A sealed gas tank has a blow-off opening in its floor. This part carries the bursting disc there.

- Tank floor: stainless 304, 3 mm, with an 80 mm hole. The part is joined permanently to its underside, on the hole's axis.
- Bursting disc: 130 mm across, 0.4 thick, with six 6.6 holes on a 114 circle. It lies on the part's lower face under a 6 mm clamping ring.
- Screws: M6 × 16 from below, each with a 1.7 mm spring washer.
- Seal: one O-ring, 88 inside, 3 mm cord, between part and disc.
- Keep the 80 mm passage free.
- Pressure inside: 0.4 bar over atmosphere for life; the disc bursts near 2 bar.
- Room: 130 mm radius about the axis.
- Needed: 600 a year.

The flange is welded to a 304 floor, so it is 304 too. A ring is laser cut from 16 mm plate. Seal face, groove and threads are then milled in one set-up, which leaves it 15.5 mm thick.

The groove runs from 86 to 94 mm across. The O-ring's outside is also 94, so gas pressure finds it already resting on the outer wall. At 2.3 mm deep the groove squeezes the 3 mm cord by 23%.

At 2 bar the disc pushes with 0.2 × π/4 × 94² = 1,390 N, or 230 N a screw. Six M6 carry that easily. The screws reach 7.9 mm into 9.5 mm of thread. The tap holes end 3 mm short of the far face: a through hole would open into the joint between flange and floor, outside the seal.

The part in build123d (millimetres):

```python
"""Relief flange. Drawn upside down: z = 0 lies against the tank floor, and the disc's face is on top."""

from math import cos, radians, sin
from build123d import *

def polar(centre, radius, angle):
    return (centre[0] + radius * cos(radians(angle)), centre[1] + radius * sin(radians(angle)))


ZERO = (0, 0)
GAS_THREAD = 13.16  # G1/4
PITCH = {3: 0.5, 4: 0.7, 6: 1, 8: 1.25, 10: 1.5, 12: 1.75, GAS_THREAD: 1.337, 14: 1.5, 16: 2}
TAP_DRILL = {3: 2.5, 4: 3.3, 6: 5, 8: 6.8, 10: 8.5, 12: 10.2, GAS_THREAD: 11.8, 14: 12.5, 16: 14}
RELIEF_BORE = 80
RELIEF_D = 130
RELIEF_T = 15.5
RELIEF_GROOVE = (86, 94)
RELIEF_GROOVE_DEPTH = 2.3
RELIEF_THREAD = 9.5
RELIEF_BOLTS = [polar(ZERO, 57, 60 * k) for k in range(6)]


def drill(spots, d, plane=Plane.XY, span=(-1500, 1500)):
    with BuildSketch(plane.offset(span[0])) as holes:
        with Locations(*spots):
            Circle(d / 2)
    extrude(holes.sketch, span[1] - span[0], mode=Mode.SUBTRACT)


def tapped(size, mouth, end, spots=(ZERO,), plane=Plane.XY):
    """Blind threads from the mouth to their end, drilled three pitches deeper."""
    beyond = 3 * PITCH[size] * (1 if end > mouth else -1)
    drill(spots, size, plane, sorted((mouth, end)))
    drill(spots, TAP_DRILL[size], plane, sorted((mouth, end + beyond)))


def boss(spots, d, span, plane=Plane.XY):
    with BuildSketch(plane.offset(span[0])) as rounds:
        with Locations(*spots):
            Circle(d / 2)
    extrude(rounds.sketch, span[1] - span[0])


with BuildPart() as part:
    boss([ZERO], RELIEF_D, (0, RELIEF_T))
    drill([ZERO], RELIEF_BORE)
    with BuildSketch(Plane.XY.offset(RELIEF_T)):
        Circle(RELIEF_GROOVE[1] / 2)
        Circle(RELIEF_GROOVE[0] / 2, mode=Mode.SUBTRACT)
    extrude(amount=-RELIEF_GROOVE_DEPTH, mode=Mode.SUBTRACT)
    tapped(6, RELIEF_T, RELIEF_T - RELIEF_THREAD, RELIEF_BOLTS)  # blind, so that no gas gets round the seal

result = part.part
```
